This arm of a 60 kg robot swings 165° about a level shoulder axis and carries the forearm on a parallel elbow axis 890 mm away. Measured from its middle plane, a drive wheel bolts on at 196 mm on one side (eight M16 on a 108 mm circle, 70 mm centring sleeve); on the other, at 137 mm, a crank turns about the shoulder axis on a 100 × 150 × 24 mm bearing; and at the elbow two 40 × 68 × 19 mm taper bearings sit between forearm ears 252 mm apart. A balancer rod enters from behind, 30 mm toward the drive side, and pushes with up to 17 kN on a 25 mm pin, 25 mm up the arm and 120 mm ahead of the shoulder axis. Drive torque peaks at 4,200 N m, the elbow takes 33 kN along the arm, a 22 mm cable runs inside, and 600 are needed yearly. Just past each end of the swing a finger on the arm meets a buffer on the gearbox housing, 140 mm from the shoulder axis and 168 mm toward the drive side. Three dampers for the ends of the forearm's travel sit on the arm, two behind and one in front, each on two M6 screws 50 mm apart. A 6 mm gauge pin sets each of the two axes at its zero.

The arm must be a stiff hollow beam that also houses a cable and a spring-loaded pin. Ductile iron, sand cast round one core, gives that in one piece and stands shocks.

The pin lies 120 mm ahead of the axis, so the front is bowed forward to keep it inside. Two inner lugs, 24 mm apart, hold it on both sides of the rod's eye. The foot is open at the back, which lets the rod in and supports the core. A slanted cross wall about 20 mm thick ends that opening. Above it the section is a closed box, which resists twisting; its sides are 12 mm thick, and 26 mm just below the step to the narrower head. The head opens again for the cable and the core's other print.

A raised hub reaches out to the drive wheel at 196 mm. The elbow faces stand 246 mm apart, 3 mm clear of each ear. Both ends are bored in one fixture, because the two axes must be parallel.

The model, in FreeCAD:

```python
"""Lower arm. The origin is on the shoulder axis in the middle plane; x runs up the arm, y toward the drive side, z toward its back."""

import math
import FreeCAD as App
import Part
from FreeCAD import Vector

X, Y, Z = Vector(1, 0, 0), Vector(0, 1, 0), Vector(0, 0, 1)
LOWER_ARM = 890
LEAN_RANGE, OVERRUN = (-70, 95), 1.5  # forward of upright; the buffers on the gearbox housing are met so far past the range
OUTPUT_Y = 196
DRAFT, LEAD_IN = 1, 0.5
RING_FIT = 0.01
GAUGE_D = 6
PITCH = {3: 0.5, 4: 0.7, 5: 0.8, 6: 1, 8: 1.25, 10: 1.5, 12: 1.75, 16: 2, 24: 3}
# bearings: bore, outside, width
CRANK_BEARING = (100, 150, 24)  # groove ball bearing 6020-2RS C4
ELBOW_BEARING = (40, 68, 19)  # taper roller bearing 32008
ELBOW_ABUTMENT = 60
SLEEVE_D = 70
SLEEVE_DEEP = 15
OUTPUT_BOLT_R = 54
OUTPUT_BOLTS = 8
ARM_HALF, ARM_HEAD_HALF, ARM_WALL, ARM_HUB_R, ARM_HEAD_R = 135, 121, 12, 100, 50
ARM_FOOT_Y, ELBOW_Y = -137, 123
ARM_SIDE = [(-112, 112, 110), (-112, -60, 90), (-50, -199, 50), (590, -157, 120), (880, -49), (880, 38), (150, 38, 40), (70, 112, 70)]
ARM_ROOM = [(-150, 150), (-150, -175), (-20, -182), (587, -143, 100), (845, -47), (845, 24), (412, 24, 15), (322, -72, 8), (303, -60, 8),
            (403, 42), (403, 150)]
ARM_MOUTH, ARM_MOUTH_HALF = [(712, -20), (840, -45), (870, -80), (960, -80), (960, 70), (712, 70)], 83
SCOOP = [(150, 50), (309, -66, 35), (412, 50)]
ARM_STEP = (646, 693)  # where the two slanted edges of the step cross the arm's axis
BACK_PAD, FRONT_PAD = ((567, 43), 0), ((694, -127), 203)  # middle and turn of the dampers' seats
PAD_SIZE = (51, 57)
PAD_HALF = 140
DAMPER_HOLES = 25
FINGER_LONG = 182
FINGER_HALF = 26
STOP_Y = 168
ELBOW_GAUGE = (-22, -54)  # the gauge pin's hole in the forearm's ear, from the elbow, in the forearm's own axes
ROD_Y = -123
BALANCER_Y = 30
PUSH_PIN = (25, -120)
TRUNK_D = 22
CLIP_REACH = 10
ARM_CLIPS = [(262, -145), (738, -78)]
ARM_CABLE_Y = -50


def housed(bearing):
    """The bore that holds a bearing's outer ring, ISO 286 N7."""
    outside = bearing[1]
    return outside - (2 if outside <= 100 else 4) * RING_FIT


def polar(r, angle):
    return r * math.cos(math.radians(angle)), r * math.sin(math.radians(angle))


def circle_of(r, count):
    return [polar(r, 360 * k / count) for k in range(count)]


def moved(spots, by):
    return [(a + by[0], b + by[1], *rest) for a, b, *rest in spots]


def turned(spots, angle):
    c, s = polar(1, angle)
    return [(a * c - b * s, a * s + b * c, *rest) for a, b, *rest in spots]


def at_y(y, spots=((0, 0),)):
    return [Vector(x, y, z) for x, z in spots]


def outline(corners, inset=0):
    """A polygon, its sides moved in by the inset; a third number rounds that corner."""
    if sum(a[0] * b[1] - a[1] * b[0] for a, b in zip(corners, [*corners[1:], corners[0]])) < 0:
        corners = corners[::-1]
    bends = []
    for k, (a, b, *radius) in enumerate(corners):
        before, after = corners[k - 1], corners[(k + 1) % len(corners)]
        corner = Vector(a, b, 0)
        n0 = Z.cross(corner - Vector(before[0], before[1], 0))
        n1 = Z.cross(Vector(after[0], after[1], 0) - corner)
        n0.normalize()
        n1.normalize()
        inward = (n0 + n1) * (1 / (1 + n0.dot(n1)))
        if radius:
            r = radius[0] if n0.cross(n1).z > 0 else -radius[0]  # negative in a hollow corner
            centre = corner + inward * r
            middle = n0 + n1
            middle.normalize()
            bends.append([centre - n * (r - inset) for n in (n0, middle, n1)])
        else:
            bends.append([corner + inward * inset])
    edges = []
    for bend, following in zip(bends, bends[1:] + bends[:1]):
        if len(bend) == 3:
            edges.append(Part.Arc(*bend).toShape())
        edges.append(Part.LineSegment(bend[-1], following[0]).toShape())
    return Part.Wire(edges)


def oblong(size, at=(0, 0), radius=6):
    """The corners of a rounded rectangle."""
    return [(at[0] + a * size[0] / 2, at[1] + b * size[1] / 2, radius) for a, b in ((-1, -1), (1, -1), (1, 1), (-1, 1))]


def lost(depth, draft=DRAFT):
    """What the draft takes off a side over that depth."""
    return depth * math.tan(math.radians(draft))


def along_y(corners, y0, y1, draft=DRAFT):
    """A prism on an outline in x and z; it narrows toward y1."""
    upright = App.Rotation(X, 90)
    start = outline(corners)
    start.Placement = App.Placement(Vector(0, y0, 0), upright)
    if not draft:
        return Part.Face(start).extrude(Y * (y1 - y0))
    end = outline(corners, lost(abs(y1 - y0), draft))
    end.Placement = App.Placement(Vector(0, y1, 0), upright)
    return Part.makeLoft([start, end], True, True)


def disc_along_y(r, y0, y1, draft=DRAFT, at=(0, 0)):
    height = abs(y1 - y0)
    base, way = Vector(at[0], y0, at[1]), Y * (1 if y1 > y0 else -1)
    if not draft:
        return Part.makeCylinder(r, height, base, way)
    return Part.makeCone(r, r - lost(height, draft), height, base, way)


def along_z(corners, z0, z1):
    return Part.Face(outline(corners)).translated(Z * z0).extrude(Z * (z1 - z0))


def bored(points, way, profile):
    """Bores with that half section, given as radius and height over the mouth; way: out of the metal."""
    section = Part.Face(Part.makePolygon([Vector(r, 0, z) for r, z in [(0, 0), *profile, (0, 0)]]))
    bore = section.revolve(Vector(0, 0, 0), Z, 360)
    return [bore.transformed(App.Placement(p, App.Rotation(Z, way)).toMatrix()) for p in points]


def drill_tip(d, deep):
    return [(d / 2, -deep), (0, -deep - d / 2 * math.tan(math.radians(20)))]


def tapped(points, way, d, depth):
    pitch = PITCH[d]
    drill = round(d - pitch + 0.01, 1)
    return bored(points, way, [(d / 2, 0), (d / 2, -depth), (drill / 2, -depth), *drill_tip(drill, depth + 2 * pitch)])


def reamed(points, way, d, depth, drilled_past=1):
    """A hole reamed to its floor is drilled flat."""
    r, drill = d / 2, d - 0.15
    floor = [(drill / 2, -depth), *drill_tip(drill, depth + drilled_past)] if drilled_past else [(0, -depth)]
    return bored(points, way, [(r + LEAD_IN, 0), (r, -LEAD_IN), (r, -depth), *floor])


def seats(points, way, *bores):
    """A stepped bore: each step is a diameter and its depth from the mouth."""
    steps, top = [], 0
    for d, depth in bores:
        r, deep = d / 2, depth - top
        relief = top and deep < 9
        mouth = [(r, 0)] if relief else [(r + LEAD_IN, 0), (r, -LEAD_IN)]
        steps += bored([p - way * top for p in points], way, [*mouth, (r, -deep), (0, -deep)])
        top = depth
    return steps


def gauged(point, way, depth):
    return reamed([point], way, GAUGE_D, depth, 0)


OUTPUT_SPOTS = circle_of(OUTPUT_BOLT_R, OUTPUT_BOLTS)
TRUNK_REACH = TRUNK_D / 2 + CLIP_REACH
LEAN_GAUGE = LEAN_RANGE[1] + OVERRUN + 45  # the gauge pin's angle, forward of upright; it comes through the front buffer's seat on the gearbox housing


def pad_plane(pad, y=0):
    (x, z), turn = pad
    return App.Placement(Vector(x, y, z), App.Rotation(Y, -turn))


DAMPER_SEATS = [pad_plane(BACK_PAD, ROD_Y + 20), pad_plane(BACK_PAD, -ROD_Y - 20), pad_plane(FRONT_PAD)]
DAMPER_SPOTS = [Vector(0, -DAMPER_HOLES, 0), Vector(0, DAMPER_HOLES, 0)]
ELBOW = (LOWER_ARM, 0)
PUSH_PIN_D, PUSH_PIN_HEAD, PUSH_PIN_LONG, PUSH_GAP = 25, 28, 147, 12


def lower_arm_cuts():
    cuts = (seats(at_y(OUTPUT_Y), Y, (SLEEVE_D, SLEEVE_DEEP)) + tapped(at_y(OUTPUT_Y, OUTPUT_SPOTS), Y, 16, 34)
            + reamed(at_y(ARM_HALF, [PUSH_PIN]), Y, PUSH_PIN_D, PUSH_PIN_LONG + 2)
            + seats(at_y(ARM_FOOT_Y), Y * -1, (housed(CRANK_BEARING), CRANK_BEARING[2])))
    for s in (1, -1):
        cuts += seats(at_y(s * ELBOW_Y, [ELBOW]), Y * s, (housed(ELBOW_BEARING), 29), (ELBOW_ABUTMENT, 33))
    return cuts


def lower_arm_jig():
    cuts = []
    for p in DAMPER_SEATS:
        cuts += tapped([p.multVec(s) for s in DAMPER_SPOTS], p.Rotation.multVec(Z), 6, 11)
    gauge_way = App.Rotation(Y, LEAN_GAUGE).multVec(X)
    return (cuts + tapped([Vector(x, ARM_CABLE_Y + TRUNK_REACH, z) for x, z in ARM_CLIPS], Z, 6, 12)
            + reamed(at_y(ARM_HALF, [PUSH_PIN]), Y, PUSH_PIN_HEAD, ARM_HALF - BALANCER_Y - PUSH_GAP + 2, 0)
            + gauged(Y * STOP_Y + gauge_way * 93, gauge_way, 13)
            + gauged(Vector(LOWER_ARM + ELBOW_GAUGE[1], ARM_HEAD_HALF, -ELBOW_GAUGE[0]), Y, 7))


def lower_arm_room():
    """The hollow of the lower arm, open at the back of its foot and of its head"""
    inside, head = ARM_HALF - ARM_WALL, ARM_HEAD_HALF - ARM_WALL
    lug = moved([(-32, 32, 30), (-45, -75), (80, -75), (32, 32, 30)], PUSH_PIN)
    halves = []
    for side in (1, -1):
        half = along_y(ARM_ROOM, 0, side * inside)
        half = half.cut(along_z([(560, side * inside), (620, side * head), (LOWER_ARM, side * head), (LOWER_ARM, side * inside)], -200, 200))
        half = half.cut(disc_along_y(ARM_HEAD_R + 4, side * ARM_MOUTH_HALF, side * inside, 0, ELBOW))
        halves.append(half.fuse(along_y(ARM_MOUTH, 0, side * ARM_MOUTH_HALF)))
    room = halves[0].fuse(halves[1])
    room = room.fuse(along_y(SCOOP, inside - 1, ARM_HALF))
    room = room.cut(disc_along_y(ARM_HUB_R - 5, -inside, ARM_FOOT_Y + 34, 3))
    room = room.fuse(disc_along_y(66, ARM_FOOT_Y, ARM_HALF + 12, 0)).removeSplitter()
    room = room.cut(along_y(lug, BALANCER_Y + PUSH_GAP, BALANCER_Y + PUSH_GAP + 30, 0))
    room = room.cut(disc_along_y(28, BALANCER_Y + PUSH_GAP, inside, 0, PUSH_PIN))
    room = room.cut(along_y(lug, BALANCER_Y - PUSH_GAP, ARM_HALF - PUSH_PIN_LONG, 0))
    for x, z in ARM_CLIPS:
        room = room.cut(along_z(oblong((24, 52), (x, ARM_CABLE_Y + 8)), z, z - 30))
    return room.removeSplitter()


def lower_arm_casting():
    low, high = ARM_STEP
    halves = []
    for side in (1, -1):
        half = along_y(ARM_SIDE, 0, side * ARM_HALF)
        step = [(low, ARM_HALF), (high, ARM_HEAD_HALF), (2 * LOWER_ARM, ARM_HEAD_HALF), (2 * LOWER_ARM, ARM_HALF), (low, ARM_HALF)]
        step = Part.Face(Part.makePolygon([Vector(x + 300, side * y, -300) for x, y in step]))
        half = half.cut(step.extrude(Vector(-600, 0, 600)))
        half = half.fuse(disc_along_y(ARM_HEAD_R + 1, 0, side * ELBOW_Y, at=ELBOW))
        for at, turn in (BACK_PAD, FRONT_PAD):
            pad = oblong(PAD_SIZE, (0, lost(PAD_HALF) - PAD_SIZE[1] / 2), 5)
            half = half.fuse(along_y(moved(turned(pad, turn), at), 0, side * PAD_HALF))
        halves.append(half)
    arm = halves[0].fuse(halves[1])
    arm = arm.fuse(disc_along_y(ARM_HUB_R, ARM_HALF, OUTPUT_Y, 14))
    arm = arm.fuse(along_y(oblong((FINGER_LONG, 2 * FINGER_HALF), (FINGER_LONG / 2, 0)), ARM_HALF, OUTPUT_Y - 5))
    arm = arm.fuse(disc_along_y(ARM_HUB_R - 5, -ARM_HALF, ARM_FOOT_Y)).removeSplitter()
    return arm.cut(lower_arm_room())


def lower_arm_faced():
    """The draft is milled off the dampers' seats."""
    arm = lower_arm_casting()
    wide, long = PAD_SIZE[0] + 2, 2 * PAD_HALF + 20
    for pad in (BACK_PAD, FRONT_PAD):
        milled = Part.makeBox(wide, long, 4, Vector(-wide / 2, -long / 2, 0))
        arm = arm.cut(milled.transformed(pad_plane(pad).toMatrix()))
    return arm.removeSplitter()


casting = lower_arm_faced()
cuts = lower_arm_cuts() + lower_arm_jig()

result = casting.cut(cuts).removeSplitter()
Part.show(result)
```
